- Sits on a servo motor at the rear of a robot's arm and drives the wrist's roll tube by belt.
- Datum: the motor's mounting face.
- Motor shaft: 32 mm across, 58 long, with a 10 mm key whose top is 19 mm from the axis.
- Belt: HTD 8M, 20 mm wide, running 37 to 57 mm from the datum. It goes to a 32-tooth pulley, ratio 1:1, which has a flange on the far side of the belt only.
- Motor and pulley go in together through a 123 mm opening, into the belt already hanging there.
- Fitted by hand on the bench, and removable when the motor is changed.
- 27 N m peak at 3,000 rpm, both ways.
- 400 a year.

The ratio fixes 32 teeth, so the pitch radius is 40.7 mm and the belt pulls 27 / 0.0407 = 660 N at peak.

The teeth run from 36 to 58 mm, 1 mm wider than the belt on each side. The only flange, 88 mm across, faces the motor. The free end is open, so the pulley can enter the hanging belt, and the other pulley's flange guards the far side. It passes the 123 mm opening easily.

A 46 mm hub reaches back toward the motor, to 7 mm from its face, and uses nearly the whole shaft. The bore is 32.01 mm for pushing on by hand. The key carries the torque, and an M8 set screw opposite the key stops the pulley from creeping.

That screw needs firm threads in a 7 mm wall, so I choose C45 steel. The piece is turned, its grooves are drilled and milled, and the keyway is broached.

The part in CadQuery (millimetres):

```python
"""A4 motor pulley."""

import math
import cadquery as cq

LEAD = 0.5
TIGHT = 0.02
SHAFT, KEY, KEY_TOP = 32, 10, 19
ARM_REAR = -235
BELT_PITCH, PITCH_LINE, GROOVE_D, GROOVE_DEPTH, GROOVE_MOUTH, TIP_RADIUS = 8, 0.7, 5.25, 3.6, 7.3, 1
ARM_TEETH = 32
ARM_PULLEY_W = 22
RIM = 2
BELT_X = -201  # rear edge of the flange on the motor's pulley
HUB_D, SNUG = 46, 1.5 * TIGHT  # a motor's hub is pushed on by hand
HUB_END, SCREW_Z = 7, 20  # free end of the hub and its set screw, from the motor's face
SCREW_D = 8


def polar(r, angle, x=0, y=0):
    return x + r * math.cos(math.radians(angle)), y + r * math.sin(math.radians(angle))


def wrap(plane, circles):
    """A closed wire that runs anticlockwise round circles (x, y, radius); a negative radius is a hollow."""
    normals = [
        math.atan2(by - ay, bx - ax) - math.acos((p - q) / math.hypot(bx - ax, by - ay))
        for (ax, ay, p), (bx, by, q) in zip(circles, circles[1:] + circles[:1])
    ]
    arcs = []
    for k, (x, y, r) in enumerate(circles):
        sweep = (normals[k] - normals[k - 1]) % math.copysign(math.tau, r)
        ways = (normals[k - 1], normals[k - 1] + sweep / 2, normals[k])
        arcs.append([(x + r * math.cos(t), y + r * math.sin(t)) for t in ways])
    wire = plane.moveTo(*arcs[0][0]).threePointArc(*arcs[0][1:])
    for start, middle, end in arcs[1:]:
        wire = wire.lineTo(*start).threePointArc(middle, end)
    return wire.close()


def pulley_d(teeth):
    return round(teeth * BELT_PITCH / math.pi - 2 * PITCH_LINE, 1)


def pulley_teeth(teeth, z, width):
    """HTD teeth from z up: a round floor, flared flanks and rounded tips."""
    d, circles = pulley_d(teeth), []
    tips, floors = d / 2 - TIP_RADIUS, d / 2 - GROOVE_DEPTH + GROOVE_D / 2
    mouth = math.degrees(math.asin(GROOVE_MOUTH / 2 / tips))
    for angle in (360 * k / teeth for k in range(teeth)):
        circles += [
            (*polar(tips, angle - mouth), TIP_RADIUS),
            (*polar(floors, angle), -GROOVE_D / 2),
            (*polar(tips, angle + mouth), TIP_RADIUS),
        ]
    return wrap(cq.Workplane("XY", origin=(0, 0, z)), circles).extrude(width)


ARM_RIM_D = round(pulley_d(ARM_TEETH) + 8)
start = BELT_X - ARM_REAR
end = start + RIM + ARM_PULLEY_W
hub_r, rim_r = HUB_D / 2, ARM_RIM_D / 2
bore_r = (SHAFT + SNUG - TIGHT) / 2

# The hub lies behind the teeth
blank = (
    cq.Workplane("XZ")
    .polyline([
        (0, HUB_END),
        (hub_r - LEAD, HUB_END),
        (hub_r, HUB_END + LEAD),
        (hub_r, start),
        (rim_r - LEAD, start),
        (rim_r, start + LEAD),
        (rim_r, start + RIM),
        (0, start + RIM),
    ])
    .close()
    .revolve(360, (0, 0), (0, 1))
)

bore = (
    cq.Workplane("XZ")
    .polyline([
        (0, HUB_END),
        (bore_r + LEAD, HUB_END),
        (bore_r, HUB_END + LEAD),
        (bore_r, end - LEAD),
        (bore_r + LEAD, end),
        (0, end),
    ])
    .close()
    .revolve(360, (0, 0), (0, 1))
)

# The hole for the hub's set screw, opposite the key
set_screw = (
    cq.Workplane("YZ", origin=(-hub_r - 1, 0, SCREW_Z))
    .circle(SCREW_D / 2)
    .extrude(hub_r)
)

# The keyway on the +X side of the bore
keyway = cq.Workplane("XY", origin=(0, 0, -1)).box(
    KEY_TOP + 0.3, KEY, end + 2, centered=(False, True, False)
)

result = (
    blank
    .union(pulley_teeth(ARM_TEETH, start + RIM, ARM_PULLEY_W))
    .cut(bore)
    .cut(set_screw)
    .cut(keyway)
)
```
